- A therapist steadies a walking patient by two upright handles behind a powered backpack. This part is both handles and what joins them.
- Datum: the backpack's middle, at the height of two clamps. Each clamp is 14 mm wide, at x = 48 either side, bored for 22 mm, with one M5 bolt through the middle of the bore from front to back.
- The backpack is 286 mm wide at hand height, and the hands need room for their knuckles.
- Foam grips: 22 mm bore, 35 mm outside, up to 232 mm above the clamps. Caps with a 22 mm socket, 30 mm deep, sit above them, each held by a 2.9 mm tapping screw from behind, 16 mm up.
- A two-core lead, 2.6 mm thick, runs hidden from each cap into the backpack, behind x = 78.
- Load: 300 N backward at the top of one grip.
- 60 a year.

One bent tube makes both handles without a weld or joint, and its bore hides the leads. It is a U of 22 mm tube with its uprights 428 mm apart. That leaves 53 mm between grip and backpack for knuckles. The uprights end at 262 mm, inside the caps.

The bends have a 60 mm radius, which stretches the outer side by 11 / 60 = 18%. Hard 6061-T6 would crack, so the tube is bent in the softer T4 temper and then aged to T6. Drilling and powder coating follow.

The 6 mm holes at x = 78, where the leads leave, decide the wall. There 300 N bends the tube with 41 Nm and twists it with 70 Nm. With a 4 mm wall that gives about 230 MPa at the hole's edge, against a yield of 240. A 3 mm wall would reach 268. The lead holes go through the rear wall only. The bolt holes lie inside the clamps, which share their load; how much is to be tested.

The model, in CadQuery:

```python
"""Handle tube."""

import cadquery as cq

WAIST_Z = 960
RAIL_X = 48
HANDLE_D = 22
HANDLE_WALL = 4
HANDLE_X = 214
HANDLE_BEND = 60
HANDLE_TOP = 1222
GRIP_TOP = 1192
CAP_SCREW = 16
WIRE_HOLE_X = 78
CLEAR = {3: 3.4, 4: 4.5, 5: 5.5, 6: 6.6}


def both_sides(points):
    return [*points, *((-x, z) for x, z in reversed(points) if x)]


rise = HANDLE_TOP - WAIST_Z
path = (
    cq.Workplane("XZ")
    .moveTo(-HANDLE_X, rise)
    .lineTo(-HANDLE_X, HANDLE_BEND)
    .tangentArcPoint((HANDLE_BEND, -HANDLE_BEND))
    .lineTo(HANDLE_X - HANDLE_BEND, 0)
    .tangentArcPoint((HANDLE_BEND, HANDLE_BEND))
    .lineTo(HANDLE_X, rise)
)
tube = (
    cq.Workplane("XY", origin=(-HANDLE_X, 0, rise))
    .circle(HANDLE_D / 2)
    .circle(HANDLE_D / 2 - HANDLE_WALL)
    .sweep(path)
)

rail_holes = (
    cq.Workplane("XZ")
    .pushPoints(both_sides([(RAIL_X, 0)]))
    .circle(CLEAR[5] / 2)
    .extrude(HANDLE_D, both=True)
)
wire_holes = (
    cq.Workplane("XZ")
    .pushPoints(both_sides([(WIRE_HOLE_X, 0)]))
    .circle(6 / 2)
    .extrude(-HANDLE_D)
)
cap_holes = (
    cq.Workplane("XZ")
    .pushPoints(both_sides([(HANDLE_X, GRIP_TOP + CAP_SCREW - WAIST_Z)]))
    .circle(2.4 / 2)
    .extrude(-HANDLE_D)
)

result = tube.cut(rail_holes).cut(wire_holes).cut(cap_holes)
```
